- Joins a rover's rear wall to an outer frame 153 mm behind it, and carries equipment. One a year.
- Datum: middle of the wall's face at deck-top level; x rearward, y sideways, z up.
- Wall and frame have M4 clearance holes at y ±115 and ±195, z -6.
- Isolator switch: 22 mm threaded neck from below at (45, 0), body 46 x 44 mm, for panels up to 15 mm.
- Fuse block, 46 x 104 mm, centred at (92, 15), with M3 screws at (76, -7) and (76, 37).
- Aerial disc, 100 mm across, with M3 screws at (60, 195) and (130, 195).
- A 25 mm battery strap on each side, y 151 to 176, hooks round the edge next to the wall.
- With the loaded rover on one rear wheel, the frame hands over 240 N vertically and pulls with 350 N along x.
- Outdoors, dusty.

This is a ladder of bars, routed from 12 mm PA6. The thickness suits the end screws: an M4 thread at mid-depth has 4 mm of nylon above and below.

Four screws at each end share the 350 N pull, under 90 N each. I put the lengthwise bars where those screws are, at y 105 to 125 and 186 to 204. The 17 mm threads end within the 18 mm end bars, and the pull runs on straight along the lengthwise ones.

The middle plank is 90 mm wide, so the isolator's body lies wholly under it. The plank has a 22.3 mm hole for the neck and a slot under the fuse block. The openings between y 125 and 186 let the straps round the 18 mm end bar. Equipment screws go into M3 threads through the full thickness, so no nuts are needed underneath. Between the end bars the sides step in to y ±204.

The model, in CadQuery:

```python
"""Rear deck."""

import cadquery as cq

PLATE = 12
BASKET_W = 470
SIDE_Y = BASKET_W / 2
EDGE_R = 2
WINDOW_R = 3.5
DECK_L, DECK_BAR = 153, 18
DECK_SCREW_Y = (115, 195)
PANEL_HOLE = 22.3
AERIAL_X = (73, 95)
AERIAL_Y = 195
DISC_SCREWS = (-35, 35)
ISOLATOR_X = 45
FUSE_AT = (92, 15)
FUSE_SCREWS = [(-16, -22), (-16, 22)]

DECK_SCREWS = [(s * y, -PLATE / 2) for y in DECK_SCREW_Y for s in (-1, 1)]


def around(centre, points):
    return [(centre[0] + x, centre[1] + y) for x, y in points]


def window(x0, x1, y0, y1):
    """A cutter through the plate with rounded corners."""
    return (
        cq.Workplane("XY", origin=((x0 + x1) / 2, (y0 + y1) / 2, -PLATE))
        .rect(x1 - x0, y1 - y0)
        .extrude(PLATE)
        .edges("|Z")
        .fillet(WINDOW_R)
    )


def deck(inner_window):
    """A ladder between an end wall (x = 0) and its end frame."""
    rail = AERIAL_Y + DECK_BAR / 2
    inner_x = DECK_L - DECK_BAR
    side = [(0, SIDE_Y), (DECK_BAR, SIDE_Y), (DECK_BAR, rail), (inner_x, rail), (inner_x, SIDE_Y), (DECK_L, SIDE_Y)]
    body = (
        cq.Workplane("XY", origin=(0, 0, -PLATE))
        .polyline(side + [(x, -y) for x, y in side[::-1]])
        .close()
        .extrude(PLATE)
        .edges("|Z")
        .edges("not(<X or >X)")
        .fillet(4)
    )
    for y0, y1 in (inner_window, (125, rail - DECK_BAR)):
        body = body.cut(window(DECK_BAR, inner_x, y0, y1))
        body = body.cut(window(DECK_BAR, inner_x, -y1, -y0))

    # the windows are rounded over on the outer face
    reach = rail - DECK_BAR + 1
    rims = cq.selectors.BoxSelector(
        (DECK_BAR - 1, -reach, -1), (inner_x + 1, reach, 1), boundingbox=True
    )
    body = body.faces(">Z").edges(rims).fillet(EDGE_R)

    for x in (0, DECK_L - 17):
        screws = cq.Workplane("YZ", origin=(x, 0, 0)).pushPoints(DECK_SCREWS).circle(4 / 2).extrude(17)
        body = body.cut(screws)
    return body


result = (
    deck((45, 105))
    .cut(window(FUSE_AT[0] - 6, DECK_L - DECK_BAR, -30, 30))  # under the fuse block
    .copyWorkplane(cq.Workplane("XY"))
    .pushPoints([(ISOLATOR_X, 0)])
    .hole(PANEL_HOLE)
    .copyWorkplane(cq.Workplane("XY"))
    .pushPoints([(AERIAL_X[1] + x, AERIAL_Y) for x in DISC_SCREWS] + around(FUSE_AT, FUSE_SCREWS))
    .hole(3)
)
```
